This is the lower half of a small coil-over shock, of which 1,200 a year are needed, two per wheel unit. Taking the lower pin's axis as zero and measuring up the shock: the pin has a bush 10 mm outside and 12 mm long, and the eye has 14 mm of width; a spring collar with an M24 × 1 thread, 6 mm high, must be adjustable from 18 to 27 mm at its lower face; and from above comes a guide with an M18 × 1 thread, 21 mm long, whose shoulder sits at 48 mm and whose 16.6 mm sleeve reaches down to 18.5. The spring, 25 mm inside, presses the collar down with up to 1,190 N, and on rebound the guide pulls up with about 490 N.

Everything here is round except the eye, so I turn the body from 6061 bar and mill two flats, 14 mm apart, on its 20 mm shank. The eye is reamed to 10 mm for the bush.

The outer thread runs from 16 to 34 mm, which covers the collar's whole range. Above it the body drops to 22.5 mm, so that collar and spring slip over. The inside has the M18 × 1 thread, a relief groove at its foot for the tool to run out, then a 16.9 mm bore to a floor at 18 mm, half a millimetre below the sleeve.

The tube's thinnest wall is near the top, between the root of the inner thread, 18 mm, and the 22.5 mm outside: 2.25 mm. There 490 N is only some 3 MPa. Two places lower down are thinner. The flats run up to 16 mm, which leaves 2 mm under the edge of the bore's floor; the 49 mm² of tube wall that stands straight over the shank takes the spring's 1,190 N at some 24 MPa. Beside the eye's bore the wall narrows to 1.8 mm at the flats' chamfered mouths; both sides together have 115 mm², so 490 N is some 4 MPa. 6061-T6 yields at about 275 MPa, so both will do.

Spring force presses the top of the eye's bore on the pin. The underside carries rebound only, so I leave 2.5 mm there and round its edge to 3 mm.

CAD program (OpenSCAD, mm):

```openscad
// Shock body.

$fn = 96;
eps = 0.01;

EYE_W = 14;
EYE_BORE = 10;
EYE_MOUTH = 0.3;
BODY_LOW = -7.5;  // z = 0 at the lower eye
BODY_NECK = 16;
BODY_SHANK = 20;
BODY_TOP = 48;
BODY_THREAD = 24;
BODY_THREAD_TO = 34;
BODY_D = 22.5;
BODY_FLOOR = BODY_NECK + 2;
BODY_BORE = 16.9;
CAP_THREAD = 18;  // M18 x 1 for the cap
CAP_THREAD_L = 21;
BODY_RELIEF = [18.2, BODY_TOP - CAP_THREAD_L - 2.5, BODY_TOP - CAP_THREAD_L - 0.5];  // diameter, from, to
LOW_R = 3;
THREAD_C = 0.7;
TOP_C = 0.3;

// Half the section, with the radius along x.
BODY_SECTION = concat(
    [[0, BODY_LOW]],
    [for (a = [-90 : 3.75 : 0])
        [BODY_SHANK / 2 - LOW_R + LOW_R * cos(a), BODY_LOW + LOW_R + LOW_R * sin(a)]],
    [
        [BODY_SHANK / 2, BODY_NECK],
        [BODY_THREAD / 2 - THREAD_C, BODY_NECK],
        [BODY_THREAD / 2, BODY_NECK + THREAD_C],
        [BODY_THREAD / 2, BODY_THREAD_TO - 0.75],
        [BODY_D / 2, BODY_THREAD_TO],
        [BODY_D / 2, BODY_TOP - TOP_C],
        [BODY_D / 2 - TOP_C, BODY_TOP],
        [CAP_THREAD / 2 + TOP_C, BODY_TOP],
        [CAP_THREAD / 2, BODY_TOP - TOP_C],
        [CAP_THREAD / 2, BODY_RELIEF[2]],
        [BODY_RELIEF[0] / 2, BODY_RELIEF[2]],
        [BODY_RELIEF[0] / 2, BODY_RELIEF[1]],
        [BODY_BORE / 2, BODY_RELIEF[1]],
        [BODY_BORE / 2, BODY_FLOOR],
        [0, BODY_FLOOR]
    ]
);

// A through hole along z, centred, with a 90 degree mouth at both ends.
module hole(d, long, mouth) {
    r = d / 2;
    end = long / 2;
    rotate_extrude()
        polygon([
            [0, -end - eps],
            [r + mouth + eps, -end - eps],
            [r, -end + mouth],
            [r, end - mouth],
            [r + mouth + eps, end + eps],
            [0, end + eps]
        ]);
}

module body() {
    difference() {
        rotate_extrude()
            polygon(BODY_SECTION);

        // the eye's flats
        for (side = [-1, 1])
            translate([-BODY_THREAD / 2, side * (EYE_W + BODY_SHANK) / 2 - BODY_SHANK / 2, BODY_LOW - eps])
                cube([BODY_THREAD, BODY_SHANK, BODY_NECK - BODY_LOW + eps]);

        rotate([90, 0, 0])
            hole(EYE_BORE, EYE_W, EYE_MOUTH);
    }
}

body();
```
